An engine's air filter needs a floor that bolts to the carburettor and holds an 8 mm foam pad with no leak round its edge. Taking the cover's central M5 screw as origin, the carburettor's 10 mm bore is at (-10.5, -11), and its two M5 screws lie 15.5 mm either side along X; they clamp this part hard. The cover is a 76 × 66 mm box with 16 mm corners and 2.5 mm walls, and lets dusty air in near its lower edge. Round its screw the cover's middle dips to 14 mm above that edge, and rests on this part. The foam is cut 65.2 × 55.2 mm, with 10.6 mm corners and a 9 mm hole in the middle. Petrol mist, oil and vibration reach the part. Plan for 30,000 a year.

Dusty and clean air must stay apart, so the floor carries a closed cup inside the cover. I injection-mould it in glass-filled polypropylene, which stands oil and petrol mist.

The plate is 2.5 mm thick and matches the cover's outline. A 1.5 mm step fits inside the cover's wall with 0.2 mm of play and locates it. The cup's wall, about 1.9 mm thick, rises to 16.5 mm. Four pegs end 8 mm below its rim, so the foam lies level with the rim and clean air collects beneath it. The cup's mouth is 63.2 × 53.2 mm, so it squeezes the foam by 1 mm on every side and leaves no gap.

A central post, level with the rim to meet the cover's middle, takes a threaded metal insert for the cover's screw, because plastic threads would wear with each cleaning. The carburettor's screw holes are 7.92 mm, to take pressed-in steel sleeves; these carry the clamping force that would otherwise make the plastic creep.

CAD program (CadQuery, mm):

```python
"""Filter base."""

import cadquery as cq

WALL = 2.5
LIMITER_HOLE = 7.92
CARB_SCREWS = [(-15.5, 0), (15.5, 0)]
FILTER_AT = (10.5, 11)
FILTER_RIM = 16.5
FOAM_T = 8


def outline(inset=0.0):
    """The rounded outline of the filter, drawn in by inset."""
    return cq.Sketch().rect(76 - 2 * inset, 66 - 2 * inset).vertices().fillet(16 - inset)


CARB_ON_BASE = [(x - FILTER_AT[0], y - FILTER_AT[1]) for x, y in [(0, 0)] + CARB_SCREWS]

bottom = cq.Workplane("XY")
floor = cq.Workplane("XY", origin=(0, 0, WALL))
rim = cq.Workplane("XY", origin=(0, 0, FILTER_RIM))
step = cq.Workplane("XY", origin=(0, 0, FILTER_RIM - 8.5))

result = (
    bottom.placeSketch(outline()).extrude(WALL)
    .copyWorkplane(floor).placeSketch(outline(WALL + 0.2)).extrude(1.5)
    .copyWorkplane(floor).placeSketch(outline(4.5)).extrude(FILTER_RIM - WALL, taper=1)
    .copyWorkplane(rim).placeSketch(outline(6.4)).cutBlind(WALL - FILTER_RIM, taper=1)
    .copyWorkplane(floor).circle(11 / 2).extrude(FILTER_RIM - WALL, taper=1)
    .copyWorkplane(rim).circle(6 / 2).cutBlind(-8.5)
    .copyWorkplane(step).circle(5.6 / 2).cutBlind(WALL - (FILTER_RIM - 8.5), taper=1)
    .copyWorkplane(floor)
    .pushPoints([(18, 15), (-18, 15), (18, -15), (-10, -21)])
    .circle(3.5 / 2)
    .extrude(FILTER_RIM - FOAM_T - WALL, taper=1)  # carry the foam
    .copyWorkplane(bottom).pushPoints(CARB_ON_BASE[:1]).circle(10 / 2).cutBlind(WALL)
    .copyWorkplane(bottom).pushPoints(CARB_ON_BASE[1:]).circle(LIMITER_HOLE / 2).cutBlind(WALL + 0.01)
)
```
